- Job: carries a mower's track beam out from a frame post. There are four in each machine, 600 a year.
- Datum: the post's outer face, with heights above ground.
- The post is a 40 × 40 mm tube and ends at z 96. The stub meets its outer face.
- The beam is 40 mm wide and 60 mm high, its top at z 136. Its inner face stands 66 mm from the datum, parallel to the post.
- Worst load: the whole machine, 2,400 N, comes down on one corner. It acts on the beam's centreline, 86 mm from the post.
- Road wheels turn on both sides of it. Keep within 60 mm fore and aft of the post's centre.
- Wet grass, mud and stones.

The load is bending, with some twist when the beam is pushed fore and aft, so a closed section suits it. I use 40 × 40 × 2 mm S235 tube, sawn square to 66 mm. It is as wide as the post, and set between z 96 and 136 it covers the post's end zone and finishes flush with the top of the beam.

The whole machine on one stub gives 2,400 N × 86 mm = 206 N m at the post. The tube's section modulus is 3,470 mm³, so the stress is 59 MPa against a yield of 235. That leaves a factor of nearly four for drops off a kerb. At 20 mm either side of centre it stays well clear of the wheels. There is nothing to drill.

The model, in FreeCAD:

```python
"""Beam stub, drawn on end: z = 0 is the post's outer face, and z runs out to the beam.

In the machine the tube lies level, its axis 116 above the ground.
"""

import FreeCAD as App
import Part
from FreeCAD import Vector

TRACK_X = 546
TUBE = 40
RAIL_X = 440
RAIL_OUT = RAIL_X + TUBE / 2
THIN_WALL = 2


def rounded_bar(w, h, radius, length):
    bar = Part.makeBox(w, h, length, Vector(-w / 2, -h / 2, 0))
    corners = [e for e in bar.Edges if abs(e.CenterOfMass.z - length / 2) < 0.001]
    return bar.makeFillet(radius, corners)


def box_section(w, h, wall, length):
    outer = rounded_bar(w, h, 2 * wall, length)
    inner = rounded_bar(w - 2 * wall, h - 2 * wall, wall, length)
    return outer.cut(inner)


size = TUBE
wall = THIN_WALL
length = TRACK_X - TUBE / 2 - RAIL_OUT

tube = box_section(size, size, wall, length)

result = tube
Part.show(result)
```
